Design the upright that holds the drive of a walking test figure: the gearbox low down and the lever axle above it.

Heights are from the floor, depths from the upright's front face. The side faces are 80 mm apart. On each side, M8 screws hold link plates (20 deep; 265 and 805 up), cage bars (60 deep; 23 and 860 up) and axle plates (100 and 140 deep; 650 and 700 up). The rear face, 160 deep, takes the gearbox plate with M8 screws 20 mm either side of the middle, 170 and 310 up. Two electrical boxes go on the same two lines with M5 screws. An earth terminal takes one more M5 there, 470 up, and a sensor bracket takes two on one side face (140 deep; 226 and 254 up).

The rods between gearbox and axle push with up to 650 N, some 100 mm behind the rear face. One runs on each side, 84 to 91 mm from the middle, and one pulls while the other pushes. Gearbox and axle heights must be adjustable at assembly. The top is level with the frame at 880. A bought 3 mm cap closes each end, the lower one under the foot. Twelve a year.

More than twenty screws land on this piece, and two of the things they hold must slide up and down. Tapped holes in a tube would fix every height. All the screws lie on lines 40 mm apart, so a slot profile of 80 x 160 mm takes every one with slot nuts and needs no holes at all.

The 160 mm side runs fore and aft. The rods act behind the rear face, so one alone bends the column mostly in that direction, where it is deepest. As one pulls while the other pushes, the pair bends it mostly sideways: at 650 N each and up to 182 mm apart, by 118 N m. The 3 mm skins of the two side faces alone have a section modulus of over 25 cm³, which keeps the stress under 5 N/mm², where 6063-T6 yields at some 170. The rods' force closes between gearbox and axle within this one bar, so the cage round it carries none of it.

The material is 6063-T6, the usual alloy for such profile, anodised against damp. That coating insulates, so the earth terminal needs a toothed washer that bites through it. The only operation is sawing to 877 mm, which with the 3 mm foot cap reaches the 880 mm frame height. The ends stay plain, since both only take caps.

CAD program (CadQuery, mm):

```python
"""Column, along z. z = 0 is its sawn foot, 3 above the floor; y = -80 is its front face, and x = 0 its middle."""

import cadquery as cq

LEFT, RIGHT = SIDES = (-1, 1)
MODULE, CORE_D, CORNER_R, SKIN = 40, 6.8, 4, 3
SLOT = [(4.1, 0), (4.1, 4.5), (10, 4.5), (10, 8), (5.8, 12.2)]  # half a slot: across and depth
CAP_T = 3
CAGE_H = 880


def cores(modules):
    nx, ny = modules
    return [((i - (nx - 1) / 2) * MODULE, (j - (ny - 1) / 2) * MODULE) for i in range(nx) for j in range(ny)]


def slot_outline(half):
    return [(u, -depth) for u, depth in half] + [(-u, -depth) for u, depth in half[::-1]]


modules, length = (2, 4), CAGE_H - CAP_T
w, h = (n * MODULE for n in modules)
xs = sorted({x for x, y in cores(modules)})
ys = sorted({y for x, y in cores(modules)})
mouths = [cq.Location((x, side * h / 2, 0), (0, 0, 1), 90 - 90 * side) for x in xs for side in SIDES]
mouths += [cq.Location((side * w / 2, y, 0), (0, 0, 1), -90 * side) for y in ys for side in SIDES]
outline = slot_outline(SLOT)

section = (
    cq.Sketch()
    .rect(w, h)
    .vertices()
    .fillet(CORNER_R)
    .reset()
    .push(mouths)
    .polygon(outline + outline[:1], mode="s")
    .reset()
    .push(cores(modules))
    .circle(CORE_D / 2, mode="s")
    .reset()
    .rarray(w - 10, h - 10, 2, 2)
    .rect(5.5, 5.5, mode="s")
    .reset()
    .push([(0, -MODULE), (0, 0), (0, MODULE)])
    .rect(w - 2 * SKIN, 15, mode="s")
    .rect(w - 28, 27, mode="s")
    .reset()
    .rect(15, h - 2 * SKIN, mode="s")
    .rect(27, h - 28, mode="s")
)

result = cq.Workplane("XY").placeSketch(section).extrude(length)
```
